- Trigger of a drop-out fuse. The fuse link's cable holds it up; when the link melts it must spring down, unlock the fuse tube and draw out cable.
- Datum: its 5.8 mm shaft, fuse armed.
- Catch on the tube: a plate 28 mm wide, its front face 16.7 mm in front of the shaft and its lower edge 4.1 mm above. A 14 mm stem holds it from the front, in the middle. It pushes forward with about 88 × 8.7 / 30.4 = 25 N.
- Cable: 8 mm, comes down 40 mm in front of the shaft, then runs rearward below it. It must not slip off sideways. Its pull may not exceed 40 N.
- A torsion spring round the shaft, 14 mm across and 24 long, gives 0.74 Nm.
- Room: a 28 mm gap in the toggle; the tube's mouth is 9 mm above the shaft.
- Ice, rain, thirty years unattended.
- 40,000 a year.

A folded channel gives two shaft bearings, two latch fingers and a cable guide from one strip. It is stamped from 1.2 mm stainless 304, which needs no coating that the cable could rub off.

The channel is 27 mm wide, 0.5 mm clear of the toggle on each side. Inside, 24.6 mm takes the spring.

A finger on each side stands in front of the catch plate, either side of its stem, and overlaps it by about 5.4 mm. The plate touches only about 5 mm above the shaft, so the shaft takes nearly all of its 25 N. Even without friction, the cable would gain only 25 × 5 / 27 = 5 N.

The web's end is turned up into a nose with an 8 mm inside radius, which leads the cable round without a sharp bend. The cable acts at about 40 - 13 = 27 mm, so the spring puts 0.74 / 0.027 = 27 N on it. The sides reach nearly 8 mm past the nose, so the cable cannot slip off.

CAD program (build123d, mm):

```python
"""Flipper. A channel: its sides reach past the nose to keep the cable on it, and their two fingers lock the tube's catch."""

from build123d import *

FLIPPER_T, FLIPPER_W, FLIPPER_HOLE = 1.2, 27, 6.1
WEB_Z, NOSE_R, NOSE_W = -8, 8, 22
WEB_PATH = [(6, WEB_Z - FLIPPER_T / 2), (-42, WEB_Z - FLIPPER_T / 2), (-33.5, 6)]
LATCH_X, LATCH_Z, LATCH_TOP = -16.75, 4, 9.5  # nearly level with the shaft, which thus takes the catch's push off the link
FLIPPER_SIDE = [(6, 6, 6), (-4, 6, 3), (-8, LATCH_Z, 3), (LATCH_X, LATCH_Z, 0.6), (LATCH_X, LATCH_TOP, 1), (-22, LATCH_TOP, 2), (-27, 6, 3),
                (-44, 6, 4), (-44, -6, 4), (-26, -6, 0.6)]


def outline(corners):
    """A face through corners, rounded where they have a radius."""
    with BuildSketch() as face:
        with BuildLine():
            FilletPolyline(*[c[:2] for c in corners], radius=[c[2] if len(c) == 3 else 0 for c in corners], close=True)
        make_face()
    return face.sketch


def band(path, thickness, radius):
    """The edge view of a strip that is bent along its middle line."""
    with BuildSketch() as face:
        with BuildLine():
            FilletPolyline(*path, radius=radius + thickness / 2)
        trace(line_width=thickness)
    return face.sketch


y, z = (FLIPPER_W - FLIPPER_T) / 2, WEB_Z - FLIPPER_T / 2
with BuildPart() as flipper:
    with BuildSketch(Plane.YZ):
        add(band([(-y, 30), (-y, z), (y, z), (y, 30)], FLIPPER_T, FLIPPER_T))
    extrude(amount=50, both=True)
    with BuildSketch(Plane.XZ):
        add(outline([(FLIPPER_SIDE[0][0], 2 * z), *FLIPPER_SIDE, (FLIPPER_SIDE[-1][0], 2 * z)]))
    extrude(amount=FLIPPER_W, both=True, mode=Mode.INTERSECT)
    with BuildSketch(Plane.XZ):
        add(band(WEB_PATH, FLIPPER_T, NOSE_R))
    extrude(amount=NOSE_W / 2, both=True)
    Cylinder(FLIPPER_HOLE / 2, FLIPPER_W, rotation=(90, 0, 0), mode=Mode.SUBTRACT)

result = flipper.part
```
